- Removable cover over an opening in the flat steel deck of an electrical cabinet. Service staff reach mains terminals and plugs through it.
- Datum: centre of the opening, on the deck's upper face; x along the machine, y to the rear.
- Opening: 264 mm in x, 84 mm in y.
- Six M4 threads in the deck: x −120, 0 and 120, at y −49 and 49.
- Room on the deck: two track stands end at y −60.5; the deck's rear bend begins at y 59; the deck ends at x −154 and 205.
- A loading plate lies 56 mm above and is taken off first. Small loose components can fall past it, and must not get in.
- Mains wiring lies underneath, so the cover has to be earthed through its screws.
- It carries nothing but an occasional hand. Yearly need: 200.

The cover has to keep fingers and dropped components away from mains wiring, and it must conduct to earth. A flat piece of 1.5 mm DC01, laser-cut and powder-coated, is enough. With six screws around the opening it needs no folded rim, and it has no vents for small parts to fall through.

It measures 292 x 112 mm, which laps the opening by 14 mm on every side. That puts the long rows of screws 7 mm from the opening and 7 mm from the cover's edge. A wider lap soon meets something: the track stands are 4.5 mm in front of it, and the deck's bend starts 3 mm behind.

The holes are 5 mm for M4, so six nuts set in a welded deck may each be 0.5 mm out. Toothed washers under the screw heads bite through the coat and earth the sheet.

CAD program (build123d, mm):

```python
"""Top hatch. Under the loading plate. It covers the opening through which the mains terminals and plugs are reached."""

from math import acos, sin, tan
from build123d import *

COVER_T = 1.5
TOP_HATCH_SIZE = (264, 84)
HATCH_LAP = 14
TOP_HATCH_SCREWS = [(x, y) for x in (-120, 0, 120) for y in (-49, 49)]
CUT = Mode.SUBTRACT


def up(x, y, z, turn=0):
    return Pos(x, y, z) * Rot(0, 0, turn)


def on(z, spots, datum=(0, 0)):
    return [up(x - datum[0], y - datum[1], z) for x, y in spots]


def outline(*corners, datum=(0, 0)):
    """A face through corners (x, y) or (x, y, radius)."""
    spots = [Vector(c[0] - datum[0], c[1] - datum[1]) for c in corners]
    ends = []
    with BuildSketch() as sketch:
        with BuildLine():
            for k, (spot, corner) in enumerate(zip(spots, corners)):
                if len(corner) == 2:
                    ends.append((spot, spot))
                    continue
                a, b = (spots[k - 1] - spot).normalized(), (spots[(k + 1) % len(spots)] - spot).normalized()
                half, r = acos(a.dot(b)) / 2, corner[2]
                ends.append((spot + a * (r / tan(half)), spot + b * (r / tan(half))))
                ThreePointArc(ends[-1][0], spot + (a + b).normalized() * (r / sin(half) - r), ends[-1][1])
            for k in range(len(ends)):
                if (ends[k - 1][1] - ends[k][0]).length > 1e-6:
                    Line(ends[k - 1][1], ends[k][0])
        make_face()
    return sketch.sketch


def rectangle(x0, x1, y0, y1, r=None):
    return outline(*[(x, y, r) if r else (x, y) for x, y in ((x0, y0), (x1, y0), (x1, y1), (x0, y1))])


def centred(w, h, r=None, at=(0, 0)):
    return rectangle(at[0] - w / 2, at[0] + w / 2, at[1] - h / 2, at[1] + h / 2, r)


def extrude_z(sketch, z0, z1, mode=Mode.ADD):
    extrude(Plane.XY.offset(z0) * sketch, z1 - z0, dir=(0, 0, 1), mode=mode)


def drill(places, d, depth):
    with Locations(*places):
        Cylinder(d / 2, depth, align=(Align.CENTER, Align.CENTER, Align.MAX), mode=CUT)


def hatch(size, screws):
    extrude_z(centred(size[0] + 2 * HATCH_LAP, size[1] + 2 * HATCH_LAP, 6), 0, COVER_T)
    drill(on(COVER_T, screws), 5, COVER_T)


with BuildPart() as cover:
    hatch(TOP_HATCH_SIZE, TOP_HATCH_SCREWS)

result = cover.part
```
